We need counterweights for the tail of a lifting arm: about 78 kg in fourteen equal pieces, so 4,200 pieces a year for 300 machines.

They hang on an M16 rod, 560 mm long, that crosses the tail. Two tail plates, each 8 mm thick, stand on the rod with a 64 mm gap between them. That gap must be filled solid, because the nuts at the rod's ends clamp the whole stack. Leave 25 mm at each end for washer, nut and thread. Around the rod there is free space to a radius of 120 mm.

A fitter on a platform adds or removes pieces, with the rod about 3.5 m above the floor, so none may exceed 7 kg or have sharp edges. The arm moves slowly, indoors.

Fourteen pieces for 78 kg means 5.6 kg each, which one person can lift onto the rod. The 64 mm gap sets the thickness: two pieces of 32 mm fill it. The other twelve go six to a side and end 232 mm from the middle, inside the 255 mm that the rod allows.

At 32 mm thick, a disc of 170 mm gives the mass: 22,470 mm² × 32 mm × 7.85 g/cm³ = 5.6 kg. That is an 85 mm radius, well within the free space.

A round disc needs no alignment on the rod and comes straight from S235 bar. A slice is sawn off, faced so that the stack clamps flat, drilled 17 mm for the M16 rod and painted. A 3 mm chamfer on both rims protects hands and paint. The hole's two edges, which a finger can reach, would miss the brief if they were left sharp, so each has a 1 mm chamfer.

The part in FreeCAD (millimetres):

```python
"""Weight."""

import FreeCAD as App
import Part
from FreeCAD import Vector

WEIGHT_D = 170
WEIGHT_T = 32
WEIGHT_HOLE = 17


def rims(shape, d):
    """Circular edges of diameter d."""
    return [e for e in shape.Edges
            if isinstance(e.Curve, Part.Circle) and abs(e.Curve.Radius - d / 2) < 1e-4]


part = Part.makeCylinder(WEIGHT_D / 2, WEIGHT_T)
part = part.cut(Part.makeCylinder(WEIGHT_HOLE / 2, WEIGHT_T + 2, Vector(0, 0, -1)))
part = part.makeChamfer(3, rims(part, WEIGHT_D))
part = part.makeChamfer(1, rims(part, WEIGHT_HOLE))

result = part
Part.show(result)
```
